- Closes the rear of a 60 mm square servo motor and carries its brake, rear bearing and encoder.
- Datum: front joint face and shaft axis, lengths rearward.
- Housing: bore 56.6 H8, 4 mm deep; four M3 threads 26.7 and 16.4 mm off the centre planes, in a pinwheel.
- Brake: 52 mm across, from -3 to 17 mm, with three M2.5 threads in its back at R18.6 (45°, 165°, 285°).
- Bearing 10 x 26 x 8 from 18.5 mm; its clamp plate has three M2.5 screws at R16.8 (75°, 195°, 315°).
- Encoder carrier: foot 47.6 across, on a face at 26.35 mm, three M2 screws at R19 (15°, 135°, 255°).
- Encoder cover: joint at 28 mm, bore 52.6, three M2.5 screws 25.6 and 15.2 mm off the centre planes.
- Motor's mounting holes: four for M5 on a 70 mm circle, in the corners of the front flange; screws with 8.5 mm heads and their key pass this part from the rear.
- Loads: 78 N radial and 139 N axial at the bearing, about 1.7 N m from the brake.
- Up to 95 °C, IP67. Yearly need: 20,000.

Everything here hangs on one web, 3 mm thick under the wells, with the brake in front of it and the bearing behind. The bearing is sunk into the web, which leaves a lip of 1.5 mm in front of it. The piece is die-cast in A380 between two halves, with 0.7° of draft outside, and its seats are turned afterwards.

Six cast wells lighten the rear. The ribs between them, 5 mm wide, fall where the clamp and carrier screws need threads, three for each. The brake's screws pass through the web in the middle of alternate wells, so their heads have room.

The bearing stands 0.15 mm proud of the boss face. A bearing may be up to 0.12 mm narrow, so the clamp always grips it. A spigot at each end centres the neighbours and carries an O-ring groove; 1 mm cord in 0.8 mm of depth is squeezed 20 %. The four M3 screws sit on lugs 4.5 mm thick, with grooves behind them for the heads, so nothing stands outside the square.

The model, in build123d:

```python
"""Rear bracket."""

from functools import cache
from math import cos, radians, sin, tan
from build123d import *

FRAME = 60
EDGE = 0.4
LEAD_IN = 0.5
BRACKET_L = 28
RELIEF, RELIEF_R, RIB_R = 19.5, 5.5, 1.5
BODY_SCREW, GROOVE_R, LUG_T = (26.7, 16.4), 3, 4.5
BODY_DRAFT = 0.7  # of bracket and cover
REAR_BEARING = (10, 26, 8)
SEAT_FIT = 0.01
SPIGOT_FIT = 0.05
CORE_DRAFT, CAST_R, FLOOR_R = 2.5, 1.2, 0.5
FRONT_SPIGOT = 56.6
REAR_SPIGOT = 52.6
SPIGOT_L = 3.5
CORD_GROOVE = 1.4
CORD_DEPTH = 0.8
CORD_AT = 1.6
WEB_Z, WEB_T = 17, 3
SEAT_Z, SEAT_SHOULDER = 18.5, 22
BEARING_PROUD = 0.15  # more than the 0.12 by which a bearing may be narrower, so that the clamp always grips
BOSS_Z = SEAT_Z + REAR_BEARING[2] - BEARING_PROUD
WELL_IN, WELL_OUT, WELL_RIB, RIB_ANGLE = 15.4, 23.5, 5, 15
CLAMP_AT = 16.8
CLAMP_ANGLE = RIB_ANGLE + 60
COVER_SCREW = (25.6, -15.2)
CORED_D, CORED_DEPTH = 4.2, 10
BRAKE_D = 52
FIXING_AT, FIXING_ANGLE = 18.6, RIB_ANGLE + 30
CARRIER_PILOT = 48
CARRIER_AT = 19
RUN_OUT = 3
METRIC = {1.6: (0.35, 3, 1.5, 1.8), 2: (0.4, 3.8, 1.5, 2.2), 2.5: (0.45, 4.5, 2, 2.9), 3: (0.5, 5.5, 2.5, 3.4), 3.5: (0.6, 6, 3.4, 3.7), 5: (0.8, 8.5, 4, 5.5)}
LOW = (Align.CENTER, Align.CENTER, Align.MIN)


def turned(point, angle):
    """A point of the XY plane, turned about the axis."""
    c, s = cos(radians(angle)), sin(radians(angle))
    return point[0] * c - point[1] * s, point[0] * s + point[1] * c


def around(radius, count, start=0):
    return [turned((radius, 0), start + 360 * k / count) for k in range(count)]


def slope(depth, angle):
    return depth * tan(radians(angle))


def half_section(*points, rounded=(), radius=0):
    """An (r, z) outline to revolve about Z; the corners listed in rounded get the radius."""
    with BuildSketch(Plane.XZ) as section:
        Polygon(*points, align=None)
        if rounded:
            fillet([v for v in section.vertices() if any(abs(v.X - points[k][0]) + abs(v.Y - points[k][1]) < 1e-6 for k in rounded)], radius)
    return section.sketch


def cornered(points):
    """A flat outline from (x, y, corner radius) points."""
    with BuildSketch() as outline:
        Polygon(*[p[:2] for p in points], align=None)
        for radius in sorted({p[2] for p in points}):
            fillet([v for v in outline.vertices() if any(p[2] == radius and abs(v.X - p[0]) + abs(v.Y - p[1]) < 1e-6 for p in points)], radius)
    return outline.sketch


def repeated(points, count):
    """The (x, y, corner radius) points of one sector, repeated round the axis."""
    return [(*turned(p, 360 * k / count), p[2]) for k in range(count) for p in points]


def drilled_depth(d, depth, run_out=RUN_OUT):
    """How deep the tap drill goes for a thread of that depth."""
    return depth + run_out * METRIC[d][0]


@cache
def tapped(d, depth, run_out=RUN_OUT):
    """A blind tapped hole that runs down from the origin, with the tap drill's run-out and point."""
    core, deep = (d - METRIC[d][0]) / 2, drilled_depth(d, depth, run_out)
    with BuildPart() as hole:
        revolve(half_section((0, 0), (0, -deep - slope(core, 20)), (core, -deep), (core, -depth), (d / 2, -depth), (d / 2, 0)), Axis.Z)
    return hole.part


BODY_SCREWS = [turned(BODY_SCREW, 90 * k) for k in range(4)]
CORED_HOLES = [turned(COVER_SCREW, -90 * k) for k in range(4)]
COVER_SCREWS = CORED_HOLES[:3]  # the cover's cable socket sits over the fourth place
CLAMP_SCREWS = around(CLAMP_AT, 3, CLAMP_ANGLE)
CARRIER_SCREWS = around(CARRIER_AT, 3, RIB_ANGLE)
FIXINGS = around(FIXING_AT, 3, FIXING_ANGLE)
THREAD_DEPTH = {"body": 8.5, "cover": 6.5, "clamp": 5.5, "carrier": 4.8, "spacer": 5, "socket": 2.7, "ear": 3.5, "plug": 3.5}


def body_outline(inset=0.0, grooves=()):
    """The square with a relief behind each mounting hole; on the sides listed, one rib is cut back for a screw head."""
    half, relief = FRAME / 2 - inset, RELIEF - inset
    wall, floor = BODY_SCREW[0] - GROOVE_R - inset, BODY_SCREW[1] - GROOVE_R - inset
    with BuildSketch() as outline:
        add(cornered(repeated([(half, relief, RIB_R - inset), (relief, relief, RELIEF_R + inset), (relief, half, RIB_R - inset)], 4)))
        for side in grooves:
            before = [Vector(v) for v in outline.vertices()]
            with Locations(Rot(0, 0, 90 * side) * Pos(wall, floor)):
                RectangleRounded(20, 20, GROOVE_R + inset, align=(Align.MIN, Align.MIN), mode=Mode.SUBTRACT)
            new = [v for v in outline.vertices() if all((Vector(v) - old).length > 1e-6 for old in before)]
            fillet(sorted(new, key=lambda v: Vector(v).length)[-2:], RIB_R - inset)
    return outline.sketch


def drafted_length(start, end, grooves=(), inset=0.0):
    """A length of the bracket's outside, which narrows toward the rear."""
    with BuildPart() as length:
        extrude(Pos(0, 0, start) * body_outline(inset + slope(start, BODY_DRAFT), grooves), end - start, dir=(0, 0, 1))
        draft(length.faces().sort_by(Axis.Z)[1:-1], Plane.XY.offset(start), BODY_DRAFT)
    return length.part


def sectors(inner, outer, rib, count, start, radius):
    """A ring that is cut into pockets by radial ribs."""
    with BuildSketch() as pockets:
        Circle(outer)
        Circle(inner, mode=Mode.SUBTRACT)
        with PolarLocations((inner + outer) / 2, count, start):
            Rectangle(2 * (outer - inner), rib, mode=Mode.SUBTRACT)
        fillet(pockets.vertices(), radius)
    return pockets.sketch


def spigot_profile(bore, face, way):
    """A spigot's outside from its shoulder to its end, with the O-ring's groove and a lead-in."""
    r, root = (bore - SPIGOT_FIT) / 2, bore / 2 - CORD_DEPTH
    near, far = CORD_AT - CORD_GROOVE / 2, CORD_AT + CORD_GROOVE / 2
    return [(radius, face + way * z) for radius, z in ((r, 0), (r, near), (root, near), (root, far), (r, far), (r, SPIGOT_L - EDGE), (r - EDGE, SPIGOT_L))]


def bracket_body(stock=0.0):
    """The bracket's outside between its joint faces."""
    with BuildPart() as bracket:
        add(drafted_length(-stock, LUG_T))
        add(drafted_length(LUG_T, BRACKET_L + stock, range(4)))
    return bracket.part


def bracket_wells(above=0.0):
    """Six cast wells between the ribs round the rear bearing's hub."""
    more = slope(above, CORE_DRAFT)
    with BuildPart() as wells:
        mouths = sectors(WELL_IN - more, WELL_OUT + more, WELL_RIB - 2 * more, 6, RIB_ANGLE, CAST_R + more)
        extrude(Pos(0, 0, BOSS_Z + above) * mouths, WEB_Z + WEB_T - BOSS_Z - above, taper=CORE_DRAFT)
        fillet(wells.edges().group_by(Axis.Z)[0], FLOOR_R)
    return wells.part


def cored_holes(above=0.0):
    """A cored hole lightens each whole rib; the cover's screws find their threads at the bottom."""
    with BuildPart() as holes:
        with Locations(*[(x, y, BRACKET_L - CORED_DEPTH) for x, y in CORED_HOLES]):
            Cone(CORED_D / 2 - slope(CORED_DEPTH, CORE_DRAFT), CORED_D / 2 + slope(above, CORE_DRAFT), CORED_DEPTH + above, align=LOW)
    return holes.part


def bracket_bores():
    """Brake seat, rear bearing seat and the encoder carrier's seat."""
    brake, seat, pilot, end = (BRAKE_D + SPIGOT_FIT) / 2, (REAR_BEARING[1] + SEAT_FIT) / 2, CARRIER_PILOT / 2, BRACKET_L + SPIGOT_L
    return [(brake + LEAD_IN, -SPIGOT_L), (brake, LEAD_IN - SPIGOT_L), (brake, WEB_Z), (SEAT_SHOULDER / 2, WEB_Z), (SEAT_SHOULDER / 2, SEAT_Z), (seat, SEAT_Z),
            (seat, BOSS_Z - LEAD_IN), (seat + LEAD_IN, BOSS_Z), (pilot, BOSS_Z), (pilot, end - 0.3), (pilot + 0.3, end)]


with BuildPart() as bracket:
    add(bracket_body())
    revolve(half_section((0, 0), *spigot_profile(FRONT_SPIGOT, 0, -1), (0, -SPIGOT_L)), Axis.Z)
    revolve(half_section((0, BRACKET_L), *spigot_profile(REAR_SPIGOT, BRACKET_L, 1), (0, BRACKET_L + SPIGOT_L)), Axis.Z)
    revolve(half_section((0, -SPIGOT_L), *bracket_bores(), (0, BRACKET_L + SPIGOT_L)), Axis.Z, mode=Mode.SUBTRACT)
    add(bracket_wells(), mode=Mode.SUBTRACT)
    add(cored_holes(), mode=Mode.SUBTRACT)
    with Locations(*BODY_SCREWS):
        Cylinder(METRIC[3][3] / 2, LUG_T, align=LOW, mode=Mode.SUBTRACT)
    with Locations(*[(x, y, WEB_Z) for x, y in FIXINGS]):
        Cylinder(METRIC[2.5][3] / 2, WEB_T, align=LOW, mode=Mode.SUBTRACT)
    for spots, z, d, use in ((COVER_SCREWS, BRACKET_L - CORED_DEPTH, 2.5, "cover"), (CLAMP_SCREWS, BOSS_Z, 2.5, "clamp"), (CARRIER_SCREWS, BOSS_Z, 2, "carrier")):
        with Locations(*[(x, y, z) for x, y in spots]):
            add(tapped(d, THREAD_DEPTH[use]), mode=Mode.SUBTRACT)

result = bracket.part
```
